Both wings slide onto one main tube. Two smaller bars, ahead of it and behind it, stop them twisting and hold them on. Design that bar; one design serves both places.

Measure y outward from the aircraft's centreline. On each side the bar is glued into a fuselage rib with a 12.2 hole, from y 160.5 to 166.5. The wing then slides over the free end: a rib with a 12.4 hole from y 167.5, and behind it a socket of 12.3 bore from 171.5 to 199.5, open at both ends. An M4 thumb screw comes down through the socket at y 182 and must lock the wing to the bar without a loose nut.

With one rotor at full thrust and its partner stopped, the wing presses up or down on the bar with 570 N. Outward pull is 35 N. Wings come off after every working day. 120 a year.

The holes settle 12 mm outside. I take thick aluminium 7075-T6 tube with an 8 mm bore, face it to 396 mm and chamfer the ends by 1 mm so that the wing finds them. Each end then stops 1.5 mm inside its socket.

The load acts about 18 mm out from the fuselage rib: 570 × 18 = 10.3 N·m on 136 mm³, or 75 MPa. The alloy yields near 500, so the bore costs nothing that matters. It saves 56 g a bar over solid rod.

At y ±182 the tube is drilled across and tapped M4 through both walls. I count only on the upper wall: 2 mm is nearly three turns of thread. The 35 N pull runs across the screw, which carries it easily as a pin. The thread is loaded when the wing presses up, because the tightened screw holds the bar against the top of its socket. That can put the whole 570 N on the thread: over half of π × 4 × 2, or 12.6 mm², it makes 45 MPa in shear, and the alloy takes about 330.

The model, in FreeCAD:

```python
"""Lock bar."""

import FreeCAD as App
import Part
from FreeCAD import Vector

LOCK_Y = 182
LOCK_D = 12
LOCK_BORE = 8
LOCK_L = 396
SIDES = (1, -1)  # left, right


def make_lock_bar(d, length, lock):
    """A thick tube along z with chamfered ends and a tapped cross hole for each side's lock screw."""
    base = Vector(0, 0, -length / 2)
    bar = Part.makeCylinder(d / 2, length, base)
    bar = bar.makeChamfer(1, [e for e in bar.Edges if isinstance(e.Curve, Part.Circle)])
    bore = Part.makeCylinder(LOCK_BORE / 2, length, base)
    holes = [Part.makeCylinder(2, 2 * d, Vector(0, -d, side * lock), Vector(0, 1, 0)) for side in SIDES]
    return bar.cut(bore).cut(holes)


result = make_lock_bar(LOCK_D, LOCK_L, LOCK_Y)
Part.show(result)
```
